A restaurant's emblem stands on the chest of its greeter robot, above the name plate. This customer's emblem is a stove over a round bowl, with two scrolls on each side. It should read as a silhouette from across the counter, about 120 mm wide.

The sign is held by one round foam pad, 25 mm across. The pad's centre lies 25 mm above the sign's foot and 10 mm left of its middle. The name plate's upper edge runs straight just under the foot. Behind the sign the body curves away, so only the pad supports it.

It hangs indoors, carries nothing but its own weight, and guests may brush against it. Artwork changes with every customer; the total is 60 a year.

The outline changes with each customer, so a cutting die would be used once. Printed card, cut by laser from the artwork file, needs no tool.

One 25 mm pad carries the sign, so it should be light. At 0.5 mm the card stays flat over the curved body and weighs only a few grams. If a guest brushes it, it bends and has no hard edge.

The silhouette is about 120 x 80 mm. The bowl is part of a circle of 44 mm radius, cut straight at the foot so that it lines up with the name plate. The stove rises above it. The scrolls are plain discs of 6.5 and 5.5 mm radius that run into the sides. Outer corners on the stove are rounded to 2.5 mm so that they don't fray, and the nooks round the scrolls to 1 mm so that they don't start a tear.

The part in FreeCAD (millimetres):

```python
"""Sign."""

import FreeCAD as App
import Part
from FreeCAD import Vector

FAR = 400
SIGN_T = 0.5
SIGN_FOOT = -18
SIGN_BOWL, SIGN_BOWL_R, SIGN_CORNER, SIGN_NOOK = 16, 44, 2.5, 1
SCROLLS = [(53.5, 9.5, 6.5), (49, -1, 5.5)]  # x, y and radius, on both sides
STOVE = [(-51, -4.5), (51, -4.5), (51, 14), (45.5, 25), (48, 30.5), (41.5, 31), (44, 48), (50, 55.5), (25, 62.5), (6, 56.5), (-6, 56.5), (-7.5, 52.5),
         (-14, 52.5), (-20, 49), (-30.5, 46), (-30.5, 40), (-45.5, 35), (-43, 29.5), (-51, 14)]  # the emblem's outline over the bowl


def upright_edges(shape, low, high):
    """The edges through the sheet's thickness with y between low and high."""
    return [e for e in shape.Edges
            if abs(e.CenterOfMass.z - SIGN_T / 2) < 1e-4 and low < e.CenterOfMass.y < high]


bowl = Part.makeCylinder(SIGN_BOWL_R, SIGN_T, Vector(0, SIGN_BOWL, 0))
bowl = bowl.common(Part.makeBox(FAR, -SIGN_FOOT, SIGN_T, Vector(-FAR / 2, SIGN_FOOT, 0)))
stove = Part.Face(Part.makePolygon([Vector(x, y, 0) for x, y in STOVE + STOVE[:1]]))
sign = bowl.fuse(stove.extrude(Vector(0, 0, SIGN_T))).removeSplitter()
sign = sign.makeFillet(SIGN_CORNER, upright_edges(sign, SIGN_BOWL, FAR))

scrolls = []
for x, y, r in SCROLLS:
    scroll = Part.makeCylinder(r, SIGN_T, Vector(-x, y, 0))
    # half a turn keeps the seam of the right scroll inside the emblem
    scrolls += [scroll, scroll.rotated(Vector(0, y, 0), Vector(0, 0, 1), 180)]
sign = sign.multiFuse(scrolls).removeSplitter()
sign = sign.makeFillet(SIGN_NOOK, upright_edges(sign, -FAR, SIGN_BOWL + SIGN_CORNER))

result = sign
Part.show(result)
```
